A welded control cabinet, 700 wide and 430 high, needs the face that its two doors close into. Measure from the lower left corner, seen from the front.

- Doors: two, each 315 wide and 390 high, centred at 180 and 498 across and 220 up. They lie flush with the face and swing outward on their outer edges.
- Hinge pins are welded to the face beside the doors. Their tabs reach 10.8 mm past the opening.
- A sealing frame is welded behind the opening, reaching 6 mm outside it and 10 mm inside it all round.
- The mounting plate, 580 x 350 with all its gear on, goes in from the front in one piece.
- The edges are welded to a cabinet body of 1.5 mm steel sheet, then everything is powder-coated.
- Twelve a year.

The mounting plate settles the layout. A post between the doors would leave two openings of about 320 mm, and a plate 580 wide can't pass. So there is one window, 638 x 395 mm, and the doors meet each other in the middle. The sealing frame narrows the way in to 618 x 375 mm, which the plate still passes.

The window leaves 2.5 mm round the pair of doors, for coating and for hanging them. What remains is a frame 20 mm wide on the left, 42 on the right, 22.5 below and 12.5 above. The narrowest side with a hinge, the left, still takes the 10.8 mm tab, and the top takes the sealing frame's 6 mm.

It is laser-cut in one piece from 1.5 mm DC01, the same sheet as the body, so the edges weld evenly. Four strips would need corner welds ground flat on the most visible face. The frame is limp by itself, but gets its stiffness from the body and the sealing frame once welded.

The part in build123d (millimetres):

```python
"""Cabinet front, seen from the front. x = 0 is the middle of its width, 350 to the right of the brief's corner, and y = 0 is its lower edge."""

from build123d import *

SHEET = 1.5
CABINET = (700, 270, 430)
CABINET_DOOR, CABINET_DOOR_X, CABINET_DOOR_Z = (315, 390, 12), (-170, 148), 220


def block(x, y, z, r=0, on=Location(), mode=Mode.ADD):
    """A block between the limits x, y and z (a number is a width about the middle), with upright corners of radius r."""
    (x0, x1), (y0, y1), (z0, z1) = (v if isinstance(v, tuple) else (-v / 2, v / 2) for v in (x, y, z))
    with BuildSketch() as plan:
        RectangleRounded(x1 - x0, y1 - y0, r) if r else Rectangle(x1 - x0, y1 - y0)
    extrude(on * Pos((x0 + x1) / 2, (y0 + y1) / 2, z0) * plan.sketch, z1 - z0, mode=mode)


CABINET_WINDOW = (CABINET_DOOR_X[0] - CABINET_DOOR[0] / 2 - 2.5, CABINET_DOOR_X[1] + CABINET_DOOR[0] / 2 + 2.5)

w, _, h = CABINET
with BuildPart() as front:
    block(w, (0, h), (0, SHEET), 2)
    block(CABINET_WINDOW, CABINET_DOOR[1] + 5, (0, SHEET), 1, Pos(0, CABINET_DOOR_Z), Mode.SUBTRACT)

result = front.part
```
